Design the lower end of a sealed RF vacuum capacitor. It is a terminal for 60 A at 13.56 MHz, carries the fixed electrode and closes the vacuum. Depths run inward from the mounting face.

- Bus plate: six M3 clearance holes on Ø32, central hole Ø26.
- Vessel sleeve: bore Ø50.8, outside Ø52, end at 4.5 mm.
- Eleven nested cups, largest Ø48: Ø8 centre holes, floors stacked from 7.5 to 9.9 mm.
- Exhaust tube: Ø6, end at 7.5 mm; flattened from 0.5 mm outside the face. Keep its joint 6 mm from there.
- Cap over the tube: bore Ø13, rim at 2.5 mm.
- Moving hub: Ø8, end at 20.4 mm. With the drive off, 100 N pushes it towards this plate; stop it within 1.2 mm, before the cups touch. A Ø4.5 pin aligns both hubs in the 780 °C furnace.

Outside reaches 125 °C. 3,000 a year.

One piece has to conduct, hold vacuum and locate the cups. Oxygen-free copper does all three and brazes well. The plate is turned, since only the six screw holes are off its axis, and silvered outside.

The M3 holes are blind. Drilled 6 mm deep with a flat 140° point, they leave 1.0 mm of copper before the vacuum.

A Ø50.75 spigot enters the sleeve with 0.025 mm a side for filler. The hub is Ø7.97 for the cups and ends at 19.5 mm. It catches the moving hub after 0.9 mm, with 0.3 mm left at the rims. Its Ø4.5 bore takes the pin, then serves for pumping.

The tube is brazed only over its last 2 mm, at the bottom of a Ø8.5 well. That keeps filler 6 mm from the flattened part; a plain hole would bring it within 0.5 mm. A Ø12.7 spigot leaves 0.15 mm a side for the cap's glue. Troughs flank the mounting ring.

The part in build123d (millimetres):

```python
"""Lower plate."""

from math import radians, tan
from build123d import *

BRAZE_GAP = 0.05  # on the diameter of a turned spigot, twice that round the exhaust tube
SLIP = 0.03
BREAK = 0.3  # broken edge
SLEEVE_MOUTH = 50.8  # bored to take the plate
RING_D, RING_BORE, FLANK_ANGLE = 36.5, 27, 25
BEAD_D, BEAD_BORE, BEAD_DEPTH, BEAD_H, BEAD_R = 52.6, 50, 2.5, 2, 0.8
TROUGH_DEPTH, TROUGH_R = 5, 2.5
MOUNT_D = 3
MOUNT_PITCH = 0.5
MOUNT_COUNT = 6
MOUNT_PCD = 32
MOUNT_THREAD_L, MOUNT_DRILL_L, MOUNT_POINT = 5, 6, 140  # blind, clear of the vacuum
PLATE_T = 7.5
SLEEVE_SEAT = BEAD_DEPTH + BEAD_H
PLATE_SPIGOT_D = SLEEVE_MOUTH - BRAZE_GAP
CAP_D = 14
CAP_WALL, CAP_LAP, CAP_GLUE = 0.5, 2.5, 0.3
CAP_SPIGOT_D = CAP_D - 2 * CAP_WALL - CAP_GLUE
TUBE_D = 6
TUBE_SOCKET = 7.5
WELL_D, WELL_DEPTH = 8.5, 5.5  # sinks the braze a tube's diameter away from the pinch
HUB_D, FIXED_HUB_L = 8, 12
CENTRING_D = 4.5


def rod(d, z0, z1, mode=Mode.ADD):
    """A cylinder on the axis of the piece that is being built."""
    with Locations((0, 0, (z0 + z1) / 2)):
        Cylinder(d / 2, z1 - z0, mode=mode)


def bore(d, z0, z1):
    rod(d, z0, z1, Mode.SUBTRACT)


def rims(piece, *places):
    """The circular edges at each (diameter, height)."""
    circles = piece.edges().filter_by(GeomType.CIRCLE)
    return [e for e in circles for d, z in places if abs(2 * e.radius - d) + (e.arc_center - Vector(0, 0, z)).length < 1e-4]


def drill_point(d, z, angle=118):
    """The cone that a drill leaves above a hole."""
    with Locations((0, 0, z)):
        Cone(d / 2, 0, point_length(d, angle), align=(Align.CENTER, Align.CENTER, Align.MIN), mode=Mode.SUBTRACT)


def point_length(d, angle=118):
    return d / 2 / tan(radians(angle / 2))


def end_plate():
    """What both terminals share: bead, spigot, trough and tapped mounting ring."""
    flank_foot = RING_D / 2 + TROUGH_DEPTH * tan(radians(FLANK_ANGLE))
    with BuildPart() as plate:
        rod(BEAD_D, BEAD_DEPTH, SLEEVE_SEAT)
        fillet(rims(plate, (BEAD_D, BEAD_DEPTH)), BEAD_R)
        rod(BEAD_BORE, 0, BEAD_DEPTH)
        rod(PLATE_SPIGOT_D, SLEEVE_SEAT, PLATE_T)
        with BuildSketch(Plane.XZ) as trough:
            Polygon((RING_D / 2, 0), (BEAD_BORE / 2, 0), (BEAD_BORE / 2, TROUGH_DEPTH), (flank_foot, TROUGH_DEPTH), align=None)
            fillet(trough.vertices().group_by(Axis.Y)[-1], TROUGH_R)
        revolve(mode=Mode.SUBTRACT)
        chamfer(rims(plate, (PLATE_SPIGOT_D, PLATE_T)), BREAK)
        with PolarLocations(MOUNT_PCD / 2, MOUNT_COUNT):
            bore(MOUNT_D, 0, MOUNT_THREAD_L)
            bore(MOUNT_D - MOUNT_PITCH, 0, MOUNT_DRILL_L)
            drill_point(MOUNT_D - MOUNT_PITCH, MOUNT_DRILL_L, MOUNT_POINT)
    return plate.part


with BuildPart() as plate:
    add(end_plate())
    with BuildSketch(Plane.XZ) as trough:
        with Locations((CAP_D / 2, 0)):
            Rectangle((RING_BORE - CAP_D) / 2, TROUGH_DEPTH, align=Align.MIN)
        fillet(trough.vertices().group_by(Axis.Y)[-1], TROUGH_R)
    revolve(mode=Mode.SUBTRACT)
    bore(CAP_D, 0, CAP_LAP)
    rod(CAP_SPIGOT_D, 0, CAP_LAP)
    rod(HUB_D - SLIP, PLATE_T, PLATE_T + FIXED_HUB_L)
    chamfer(rims(plate, (HUB_D - SLIP, PLATE_T + FIXED_HUB_L)), BREAK)
    bore(CENTRING_D, 0, PLATE_T + FIXED_HUB_L)
    bore(TUBE_D + 2 * BRAZE_GAP, 0, TUBE_SOCKET)
    bore(WELL_D, 0, WELL_DEPTH)

result = plate.part
```
